The front frame of a field robot's screen holds the glass panel in its housing and also gives people something to grip. The housing's front is 276 × 146 mm with 14 mm corner radii. From its centre, M4 threads lie at 0 and 115 mm to each side, 68.5 mm above and below. A foam ring, open by 238 × 108 mm in the middle, must be covered and pressed evenly. The space above the housing is free for a grip. A person may pull or push that grip with 100 N in any direction. Expect rain, mud and bare hands; 100 units a year.

Frame and handle are one flat plate, so the grip needs no joint of its own. It is 6061-T6 aluminium, 6 mm thick, laser-cut and anodised.

The grip decides the thickness. Above the housing the plate runs on by 37 mm and has a slot of 240 × 25 mm, which leaves a bar 10 mm high. With 100 N at its middle, square to the plate, the bar sees at most 6 N m. That is 100 MPa at 6 mm, and would be 400 MPa at 3 mm, above this alloy's yield.

Bare hands decide the slot's height. A large finger is over 20 mm thick at its middle joint, at least 4 mm too thick for a slot 16 mm high; 25 mm lets the hand close round the bar. Laser cutting leaves sharp edges, so those of the slot and of the plate's whole outline are rounded by 1 mm on both faces before anodising. That brings the bar from 100 to about 104 MPa.

The same thickness keeps the plate flat between screws 115 mm apart along the long edges and 137 mm apart up the short ones, so the foam is pressed evenly. The window is 228 × 106 mm and covers the foam's inner edge all round. Six 4.5 mm holes take the screws, and the outer corners follow the housing's 14 mm radius. A shallow chin, 12 mm deep, runs along the middle of the lower edge.

CAD program (OpenSCAD, mm):

```openscad
// Bezel. Holds the touch panel in its case, and carries the handle.

$fn = 96;

PLATE = 6;
CLEAR_4 = 4.5;  // ISO 273 clearance hole
CASE = [276, 146, 36];
CASE_R = 14;
CASE_WALL = 12;
CASE_SCREWS = [for (x = [-115, 0, 115], y = [-1, 1]) [x, y * (CASE[1] / 2 - 4.5)]];

CASE_POCKET = [CASE[0] - 2 * CASE_WALL, CASE[1] - 2 * CASE_WALL, 7];

a = CASE[0] / 2;
b = CASE[1] / 2;

EDGE_R = 1;  // for bare hands; runs round the whole outline and the handle
EDGE_STEPS = 8;
eps = 0.01;

// Corners are [x, y, radius], counterclockwise.
OUTLINE = [
    [a, b + 37, CASE_R],
    [-a, b + 37, CASE_R],
    [-a, -b, CASE_R],
    [-48, -b, 5],
    [-38, -b - 12, 5],
    [38, -b - 12, 5],
    [48, -b, 5],
    [a, -b, CASE_R]
];

HANDLE = [2 * a - 36, 25];  // lets a large bare finger through
HANDLE_Y = b + 14.5;
HANDLE_OUTLINE = [
    for (s = [[1, 1], [-1, 1], [-1, -1], [1, -1]])
        [s[0] * HANDLE[0] / 2, HANDLE_Y + s[1] * HANDLE[1] / 2, 7]
];

// [height, inset] up the quarter round of an edge
EDGE = [
    for (i = [0 : EDGE_STEPS])
        let (t = 90 * i / EDGE_STEPS)
        [EDGE_R * (1 - cos(t)), EDGE_R * (1 - sin(t))]
];

// The same round at the bottom and the top of the plate
PROFILE = concat(
    EDGE,
    [for (i = [EDGE_STEPS : -1 : 0]) [PLATE - EDGE[i][0], EDGE[i][1]]]
);

function unit(angle) = [cos(angle), sin(angle)];

// Points of one rounded corner p between its neighbours, moved inwards by inset
function corner(before, p, after, r, inset) =
    let (
        e = p - before,
        f = after - p,
        turn = atan2(e[0] * f[1] - e[1] * f[0], e * f),
        start = atan2(-e[0], e[1]),
        q = sign(turn) * r,
        centre = p - q / cos(turn / 2) * unit(start + turn / 2),
        n = ceil($fn * abs(turn) / 360)
    )
    [for (i = [0 : n]) centre + (q - inset) * unit(start + turn * i / n)];

function xy(c) = [c[0], c[1]];

function rounded(corners, inset = 0) =
    let (n = len(corners))
    [
        for (i = [0 : n - 1])
            each corner(
                xy(corners[(i + n - 1) % n]),
                xy(corners[i]),
                xy(corners[(i + 1) % n]),
                corners[i][2],
                inset
            )
    ];

// Solid through the outline at each [height, inset] of the profile
module contoured(corners, profile) {
    n = len(rounded(corners));
    m = len(profile);
    points = [
        for (l = profile)
            each [for (p = rounded(corners, l[1])) [p[0], p[1], l[0]]]
    ];
    sides = [
        for (k = [0 : m - 2], i = [0 : n - 1])
            let (p = k * n + i, q = k * n + (i + 1) % n)
            each [[p, p + n, q + n], [p, q + n, q]]
    ];
    polyhedron(
        points = points,
        faces = concat(
            [[for (i = [0 : n - 1]) i]],
            sides,
            [[for (i = [n - 1 : -1 : 0]) (m - 1) * n + i]]
        ),
        convexity = 6
    );
}

module window() {
    translate([0, 0, -eps])
        linear_extrude(PLATE + 2 * eps)
            offset(r = 4)
                offset(delta = -4)
                    square([CASE_POCKET[0] - 24, CASE_POCKET[1] - 16], center = true);
}

// Widens towards both faces to round the edges of the grip
module handle() {
    contoured(HANDLE_OUTLINE, concat(
        [[-eps, -EDGE_R]],
        [for (l = PROFILE) [l[0], -l[1]]],
        [[PLATE + eps, -EDGE_R]]
    ));
}

module bezel() {
    difference() {
        contoured(OUTLINE, PROFILE);
        window();
        handle();
        for (p = CASE_SCREWS)
            translate([p[0], p[1], -eps])
                cylinder(d = CLEAR_4, h = PLATE + 2 * eps);
    }
}

bezel();
```
